- Keeps the rear rotor bearing in the housing of a small joint drive.
- Bearing: 6801, 12 × 21 × 5 mm. Its outer ring lies 0.05 mm below the housing's rear wall, and a spring washer pushes it outward with about 35 N.
- Only the outer ring may be touched. The turning shaft behind the bearing is 11 mm across.
- An encoder ring turns with that shaft. Its hub is 21.2 mm across and begins 1 mm above the wall.
- The part lies on the wall, in a 40 mm bore. Three M2.5 screws on a 33 mm circle press it down through spacers 5 mm across.
- A motor lead in a 5 mm sleeve rises through the wall, 15 mm from the axis and 60° from the first screw.
- Each robot has four such drives: 40 a year.

A flat washer holds the bearing, and a recess in its outer face keeps it off the encoder ring. Its 18 mm hole leaves 1.5 mm of metal over the bearing's outer ring and stays clear of the inner ring and shaft. The outside is 39.4 mm, so it drops into the 40 mm bore and is centred by its three 2.9 mm screw holes.

Against 35 N, 1 mm of sheet is plenty, since the spacers clamp it close to the bearing. A slot 5 mm wide, open to the edge, passes the motor lead. The cap can thus go on after the lead is in place.

The part is cut by laser from stainless 304, which needs no coating that could flake into a bearing. The 0.05 mm of play means that the cap seats on the wall and doesn't squeeze the ring.

The cap's outer face lies 1 mm above the wall, just where the encoder ring's hub begins. Left plain, it would have no gap, and the hub would rub on it from the 18 mm hole out to 21.2 mm. That face therefore has a recess 22 mm across and 0.5 mm deep, turned after the laser cutting. It gives the hub 0.5 mm of air and leaves 0.5 mm of metal over the bearing's outer ring. Even if the ring bears there at only three points, with 12 N each, the metal bends with about 140 MPa, and 304 yields above 200.

The recess must face the encoder ring. The cap also fits upside down, but then the hub rubs and the bearing has 0.55 mm of play.

The part in CadQuery (millimetres):

```python
"""Small bearing cap. It bears on the rear bearing's outer ring only."""

import cadquery as cq

CLEARANCE = {2: 2.4, 2.5: 2.9, 3: 3.4, 4: 4.5, 5: 5.5, 6: 6.6}  # ISO 273 medium
BEARING_CAP = 1  # the rear bearing lies between the housing's lip and the brake; a module without a brake has a cap in its place
RECESS = (22, 0.5)  # across, deep: room for the encoder ring's hub, which is 21.2 across and begins level with the cap's outer face
LEAD_HOLE = 5
LEAD_ANGLE = 60  # where the leads of motor and brake come up to the board

tail = (45, 40)  # the housing round brake and board: outside, inside
bearing = ("6801", 12, 21)  # name, bore, outside
lid_circle, lid_count, lid_d, lid_start = 33, 3, 2.5, 0
lead_r = lid_circle / 2 - 1.5

lead_notch = (
    cq.Workplane("XY")
    .transformed(rotate=(0, 0, LEAD_ANGLE))
    .center((lead_r + tail[1]) / 2, 0)
    .slot2D(tail[1] - lead_r + LEAD_HOLE, LEAD_HOLE)
    .extrude(BEARING_CAP)
)

cap = (
    cq.Workplane("XY")
    .circle(tail[1] / 2 - 0.3)
    .circle(bearing[2] / 2 - 1.5)
    .extrude(BEARING_CAP)
    .faces(">Z").workplane(origin=(0, 0, 0))
    .circle(RECESS[0] / 2).cutBlind(-RECESS[1])  # this face lies toward the encoder ring
    .faces(">Z").workplane(origin=(0, 0, 0))
    .polarArray(lid_circle / 2, lid_start, 360, lid_count)
    .hole(CLEARANCE[lid_d])
    .cut(lead_notch)
)

result = cap
```
